This is the visible ceiling of a one-person air shower. It hides the roof space, carries the lamp and has to come down for service with hand tools.

Datum: the centre of its lower face. The walls stand at x ±400, the door frames at y ±430. Six M4 standoffs end 1.2 above the lower face, at x -300, 0 and 300, y ±414; expect a millimetre of scatter, mostly along y. Foam strips run all round above the rim. Their free faces are 10 above the datum and want 1 to 2 mm of squeeze. The lamp weighs 0.4 kg, fixes with two M4 screws at x ±60 from below, and has a 15 mm bush at its centre, through which its plug also follows. Two stiffeners will be welded on top. The face is wiped with isopropanol every day. Annual need: 300.

The rim has to press on foam all the way round, so the panel is a shallow pan with four edges folded up. They are 11.5 high, which squeezes the foam by 1.5 mm, in the middle of the range asked for.

It measures 796 x 854. That leaves 2 mm at each wall and 3 mm at each door frame, enough to lower it without scraping paint. The 1.2 mm cold-rolled steel is laser cut, folded and powder coated after the stiffeners are on.

The six fixing holes are slots of 7 x 5, long in y, where most of the standoffs' scatter lies. The lamp's screws come from below while the panel is in place, so its two holes are 5.4, for pressed-in M4 nuts. Between them a 16 mm hole passes the lamp's bush and lets the plug follow it down. The lamp can therefore be changed without taking the ceiling off.

CAD program (FreeCAD, mm):

```python
"""Ceiling panel, drawn upside down: the origin is the centre of its visible face, which looks up here, and its edges point down."""

import FreeCAD as App
import Part
from FreeCAD import Vector

PASSAGE = 800
DEPTH = 1000
T = 1.2
SEAM = 0.2  # root gap of welded butts
FRAME_DEPTH = 70
END = DEPTH / 2
POST = END - FRAME_DEPTH  # inner face of a door frame
PANEL_SLOT = (7, 5)
CLINCH_NUTS = {4: (5.4, 7.9, 2), 5: (6.4, 8.7, 2), 6: (8.7, 11, 4)}  # shank, body, height
PANEL_GAP, JAMB_GAP, PANEL_DEPTH = 2, 3, 11.5
PANEL_WIDTH = 2 * (POST - JAMB_GAP)
SCREW_Y = 414
CEILING_SCREWS = [(x, s * SCREW_Y) for s in (-1, 1) for x in (-300, 0, 300)]
LAMP_HOLE = 16
LAMP_SCREWS = [(-60, 0), (60, 0)]


def block(xs, ys, zs):
    """A box between two x, two y and two z."""
    size = [abs(b - a) for a, b in (xs, ys, zs)]
    return Part.makeBox(*size, Vector(min(xs), min(ys), min(zs)))


def rounded(a, b, depth, top, r):
    """A block from -depth up to top, with its two upper edges along y rounded."""
    box = block((-a, a), (-b, b), (-depth, top))
    edges = [e for e in box.Edges
             if abs(e.CenterOfMass.x) > a - 0.01 and e.CenterOfMass.z > top - 0.01]
    return box.makeFillet(r, edges)


def channel(a, b, depth, t):
    """A sheet along y with its face at z = 0 and two edges folded down; the inside radius is t."""
    return rounded(a, b, depth, 0, 2 * t).cut(rounded(a - t, b, depth, -t, t))


def holes(d, points, depth=4):
    return [Part.makeCylinder(d / 2, 2 * depth, Vector(x, y, -depth)) for x, y in points]


def slots(length, width, points):
    """Slots along y through a sheet that lies under z = 0."""
    r, c, z = width / 2, (length - width) / 2, -2 * T
    p1, p2 = Vector(r, -c, z), Vector(r, c, z)
    p3, p4 = Vector(-r, c, z), Vector(-r, -c, z)
    wire = Part.Wire([
        Part.LineSegment(p1, p2).toShape(),
        Part.Arc(p2, Vector(0, c + r, z), p3).toShape(),
        Part.LineSegment(p3, p4).toShape(),
        Part.Arc(p4, Vector(0, -c - r, z), p1).toShape(),
    ])
    slot = Part.Face(wire).extrude(Vector(0, 0, 4 * T))
    return [slot.translated(Vector(x, y, 0)) for x, y in points]


def pan(length, width, depth=PANEL_DEPTH, t=T):
    """A sheet with its face at z = 0 and four edges folded down, corner to corner."""
    a, b = length / 2, width / 2
    along_y = channel(a, b - 2 * t, depth, t)
    along_x = channel(b, a - 2 * t, depth, t).rotated(Vector(0, 0, 0), Vector(0, 0, 1), 90)
    a, b = length / 2 - t, width / 2 - t
    flanges = []
    for s in (-1, 1):
        flanges.append(block((s * a, s * (a + t)), (SEAM - b, b - SEAM), (-depth, -2 * t)))
        flanges.append(block((SEAM - a, a - SEAM), (s * b, s * (b + t)), (-depth, -2 * t)))
    return along_y.multiFuse([along_x] + flanges).removeSplitter()


part = pan(PASSAGE - 2 * PANEL_GAP, PANEL_WIDTH)
part = part.cut(
    slots(*PANEL_SLOT, CEILING_SCREWS)
    + holes(CLINCH_NUTS[4][0], LAMP_SCREWS)
    + holes(LAMP_HOLE, [(0, 0)])
)

result = part
Part.show(result)
```
